Please design the upper shell of a small steering servo. It closes the gear room and bolts the servo to the car. Heights h are from the servo's bottom face, x from mid-length.

It sits on the middle layer at h 14.7, outline 40.5 x 20.5 mm, over rims 38.0 x 18.0 mm and 0.8 high. Two stop lugs at x 7.5 to 9.5, also 18.0 mm across, reach h 17.45. Four 1.7 mm thread-forming screws on 36 x 16 mm come up to h 21.6. A 10 x 3 mm bearing sits at x 10.25 from h 22.7, with a 6 mm shaft through it, and takes up to 105 N. Two knurled bushes, 4.1 x 2.7 mm, start at h 22.5 at x -0.75 and -10.35 and take up to 100 N. Gears fill up to 16.6 mm of the width and reach h 22.45.

The mount is 49 x 10 mm with 5 mm grommets, its face at h 17. The horn turns at h 27.4. We need 3,000 a year, for -10 to 60 °C.

Ears, bosses and shell in one piece at 3,000 a year suit moulding, and PA6-GF30 holds a formed thread. The mould parts at the face of the ears, and above the ears the walls draft 0.75°.

Walls and roof are 1.2 mm. The bearing would leave only 0.3 mm of roof above it, so a 13.6 mm crown rises 0.5 mm over it and runs on over the nearer bush. The top is then at h 26.5, still 0.9 mm below the horn.

The bearing seat is 9.95 mm for a light press, with a relief that clears the inner ring. Bush holes are 4.0 mm in 6 mm bosses. The screws form 4.4 mm of thread in 1.35 mm pilots.

The ears are 2.5 mm thick, each with a gusset between its holes. Their seats open to the end through 3.7 mm mouths, narrower than the grommets, which therefore stay in.

The part in CadQuery (millimetres):

```python
"""Top case."""

import cadquery as cq

CASE_L, CASE_W, CASE_R = 40.5, 20.5, 1.5
WALL, DRAFT = 1.2, 0.75
DECK_H = 14.7
ROOF_H = 26
CROWN_H = 26.5
SCREW_X, SCREW_Y = 18, 8
SCREW_CLEAR_D = 1.9
ROOT_R = 0.3  # at the foot of moulded bosses
EAR_SPAN, EAR_W, EAR_R, EAR_H, EAR_T, EAR_BLEND_R = 54.5, 20, 2, 17, 2.5, 2
MOUNT_X, MOUNT_Y, MOUNT_D, MOUTH_W, MOUTH_R = 49, 10, 5, 3.7, 0.4  # standard servo mount, 49 x 10
GUSSET_L, GUSSET_RISE, GUSSET_T = 5, 2.5, 1.2
ROOF_R, CEILING_H, TOP_BOSS_R, ROOM_R = 1.3, 24.8, 2.1, 0.6
CROWN_D, PIN_CROWN_D = 13.6, 7
SEAT_H, BEARING_BOSS_D, BUSH_BOSS_D, SHAFT_HOLE_D = 22.7, 12.4, 6, 6.3
PILOT_D, PILOT_H, PILOT_LEAD_H = 1.35, 23, 17.2
MODULE_1 = 0.3
PINION_1 = 12
WHEEL_1 = 52
MODULE_4 = 0.5
PINION_4 = 12
WHEEL_4 = 32
OUTPUT_X = CASE_L / 2 - 10
CENTRE_X = OUTPUT_X - MODULE_4 * (PINION_4 + WHEEL_4) / 2
MOTOR_X = CENTRE_X - MODULE_1 * (PINION_1 + WHEEL_1) / 2  # the outer bush sits on the motor's axis
END_PLAY = 0.05  # at each end of each stack of gears
PINION_TOP_H = 22.45
EDGE = 0.15
BUSH_D = 4
BUSH_L = 2.7
BUSH_H = PINION_TOP_H + END_PLAY
UPPER_BEARING = (6, 10, 3)
UPPER_SEAT_D = 9.95
LEAD_IN = 0.3
SCREWS = [(sx * SCREW_X, sy * SCREW_Y) for sx in (-1, 1) for sy in (-1, 1)]


def level(h):
    return cq.Workplane("XY", origin=(0, 0, h))


def case_outline():
    return cq.Sketch().rect(CASE_L, CASE_W).vertices().fillet(CASE_R).reset()


def room(boss_r, corner_r):
    """Inside of a case shell, with a boss round each screw."""
    return (
        cq.Sketch()
        .rect(CASE_L - 2 * WALL, CASE_W - 2 * WALL)
        .rarray(2 * (SCREW_X + boss_r), 2 * (SCREW_Y + boss_r), 2, 2)
        .rect(4 * boss_r, 4 * boss_r, mode="s")
        .reset()
        .vertices(">X or <X or >Y or <Y")
        .fillet(corner_r)
        .reset()
        .vertices(cq.selectors.BoxSelector((1 - SCREW_X, 1 - SCREW_Y, -1), (SCREW_X - 1, SCREW_Y - 1, 1)))
        .fillet(boss_r)
        .reset()
    )


def cone(x, h, r0, r1, height):
    return cq.Workplane(obj=cq.Solid.makeCone(r0, r1, height, cq.Vector(x, 0, h), cq.Vector(0, 0, 1)))


def top_case_outside():
    foot, x = EAR_H + EAR_T, CASE_L / 2 - WALL / 2
    upper = (
        level(foot)
        .placeSketch(case_outline())
        .extrude(ROOF_H - foot, taper=DRAFT)
        .faces(">Z")
        .edges()
        .fillet(ROOF_R)
    )
    lower = level(DECK_H).placeSketch(case_outline()).extrude(EAR_H - DECK_H)
    crown = (
        level(ROOF_H)
        .center(OUTPUT_X, 0)
        .circle(CROWN_D / 2)
        .extrude(CROWN_H - ROOF_H)
        .union(
            level(ROOF_H)
            .center((OUTPUT_X + CENTRE_X) / 2, 0)
            .slot2D(OUTPUT_X - CENTRE_X + PIN_CROWN_D, PIN_CROWN_D)
            .extrude(CROWN_H - ROOF_H)
        )
        .edges("|Z")
        .filter(lambda e: CENTRE_X + 1 < e.Center().x < OUTPUT_X)
        .fillet(ROOF_R * 2)
        .faces(">Z")
        .edges()
        .chamfer(LEAD_IN)
    )
    ears = (
        level(EAR_H)
        .rect(EAR_SPAN, EAR_W)
        .extrude(EAR_T)
        .edges("|Z")
        .fillet(EAR_R)
        .union(level(EAR_H).placeSketch(case_outline()).extrude(EAR_T))
        .edges("|Z")
        .filter(lambda e: abs(abs(e.Center().y) - EAR_W / 2) < 0.01 and abs(e.Center().x) < CASE_L / 2)
        .fillet(EAR_BLEND_R)
        .cut(level(EAR_H).rarray(MOUNT_X, MOUNT_Y, 2, 2).circle(MOUNT_D / 2).extrude(EAR_T))
        .cut(level(EAR_H).rarray(EAR_SPAN, MOUNT_Y, 2, 2).rect(EAR_SPAN - MOUNT_X, MOUTH_W).extrude(EAR_T))
        .edges("|Z")
        .filter(lambda e: abs(abs(abs(e.Center().y) - MOUNT_Y / 2) - MOUTH_W / 2) < 0.01)
        .fillet(MOUTH_R)
    )
    gussets = (
        cq.Workplane("XZ")
        .polyline([(-x - GUSSET_L, foot), (x + GUSSET_L, foot), (x, foot + GUSSET_RISE), (-x, foot + GUSSET_RISE)])
        .close()
        .extrude(GUSSET_T / 2, both=True)
    )
    return ears.union(lower).union(upper).union(crown).union(gussets)


bearing_d, bearing_t = UPPER_SEAT_D, UPPER_BEARING[2]
inside = (
    level(DECK_H)
    .placeSketch(room(TOP_BOSS_R, ROOM_R))
    .extrude(CEILING_H - DECK_H, taper=DRAFT)
    .faces(">Z")
    .edges()
    .fillet(ROOM_R - 0.2)
)
case = top_case_outside().cut(inside)
case = case.newObject(case.faces("<Z").val().innerWires()).edges().chamfer(EDGE)

seat = level(SEAT_H).center(OUTPUT_X, 0)
case = (
    case.union(cone(OUTPUT_X, SEAT_H, BEARING_BOSS_D / 2, BEARING_BOSS_D / 2 + 0.05, CEILING_H - SEAT_H))
    .cut(seat.circle(bearing_d / 2).extrude(bearing_t))
    .cut(cone(OUTPUT_X, SEAT_H, bearing_d / 2 + LEAD_IN, bearing_d / 2, LEAD_IN))
    .cut(seat.circle(sum(UPPER_BEARING[:2]) / 4).extrude(bearing_t + 0.1))  # clears the inner ring
    .cut(seat.circle(SHAFT_HOLE_D / 2).extrude(CROWN_H - SEAT_H))
)
for bush_x in (CENTRE_X, MOTOR_X):
    case = case.union(cone(bush_x, SEAT_H, BUSH_BOSS_D / 2, BUSH_BOSS_D / 2 + 0.05, CEILING_H - SEAT_H)).cut(
        level(SEAT_H).center(bush_x, 0).circle(BUSH_D / 2).extrude(BUSH_H + BUSH_L - SEAT_H)
    )
case = (
    case.edges("%CIRCLE")
    .filter(lambda e: abs(e.Center().z - CEILING_H) < 0.01 and e.radius() > BUSH_BOSS_D / 2)
    .fillet(ROOT_R)
)
case = case.cut(level(DECK_H).pushPoints(SCREWS).circle(SCREW_CLEAR_D / 2).extrude(PILOT_LEAD_H - DECK_H)).cut(
    level(DECK_H).pushPoints(SCREWS).circle(PILOT_D / 2).extrude(PILOT_H - DECK_H)
)

result = case
```
